Please close a gap in a test machine's deck, to keep warm air and light from the electronics below off the wafers. 120 a year.

Measure x from the machine's left side and y from its front. The supports are bare mild steel, tops level:
- a beam along y, its flat top x 646 to 674; a wall's foot covers it up to x 670
- a rear beam, y 928 to 968
- the top edge of a 1.5 mm air duct wall, whose outer face runs from the rear along x 712 to y 640, across to x 874, then forward to y 58

Keep off y 18 to 58, where a front beam carries cable mounts and a post rises. All the beams are 40 mm tubes with edges rounded to 6 mm, and the front one's top is level with the others. Cables come up at x 708, y 568 through a bought grommet for a 40 mm hole. The cover carries only itself and cables, and stays on for good.

The supports are level, so a flat sheet does the job without a fold. I use 1.5 mm DC01. It matches the duct wall's thickness and can be welded to the bare steel around it. Laser cutting gives the L shape and the cable hole in one operation.

The left edge lies at x 671. That clears the wall's foot by 1 mm and still laps the beam's flat top by 3 mm. It leaves no room for a bead on top: a 1.5 mm fillet would reach x 669.5, where the foot must lie. Weld the sheet to this beam from below, in short runs along the groove over its rounded edge. At the rear the sheet ends at y 948, 20 mm onto the beam. The other edges follow the duct's outer face at x 712, y 640 and x 874, so the wall's top edge is covered and can be welded from outside.

The front edge stops at y 58.5, 0.5 mm behind the front beam and the post. The sheet alone wouldn't close the deck there: the beam's edge is rounded, so a slit √(6.5² + 6²) − 6 = 2.8 mm wide and about 190 mm long would let warm air and light through. I close it with a 5 mm bead of black polyurethane sealant along the whole front edge, laid from above after painting. On the beam, the bead stays on the rounded edge, off the flat top where the cable mounts sit. The 40 mm hole sits at x 708, y 568, with 17 mm of sheet left between it and the near edge. Corners are rounded to 2 mm.

The part in OpenSCAD (millimetres):

```openscad
// Shroud lid. Closes the deck from the light wall to the shroud.

$fn = 96;

SKIN = 1.5;
TUBE = 40;
POST_Y = [38, 948];
LIGHT_WALL_X = 640;
SHROUD_X = [712, 874];
SHROUD_Y = 640;
SHROUD_HOLE = [708, 568];
CABLE_HOLE = 40;

HALF = TUBE / 2;
eps = 0.01;

// A closed profile through points, all its corners rounded by r.
module outline(points, r) {
    offset(r = -r) offset(r = 2 * r) offset(delta = -r)
        polygon(points);
}

left = SHROUD_X[0];
right = SHROUD_X[1];
rail = LIGHT_WALL_X + 31;
front = POST_Y[0] + HALF + 0.5;  // a bead of sealant closes the slit to the front beam
back = POST_Y[1];

difference() {
    translate([0, 0, -SKIN])
        linear_extrude(height = SKIN)
            outline([
                [rail, front], [right, front], [right, SHROUD_Y],
                [left, SHROUD_Y], [left, back], [rail, back]
            ], 2);

    translate([SHROUD_HOLE[0], SHROUD_HOLE[1], -SKIN - eps])
        cylinder(d = CABLE_HOLE, h = SKIN + 2 * eps);
}
```
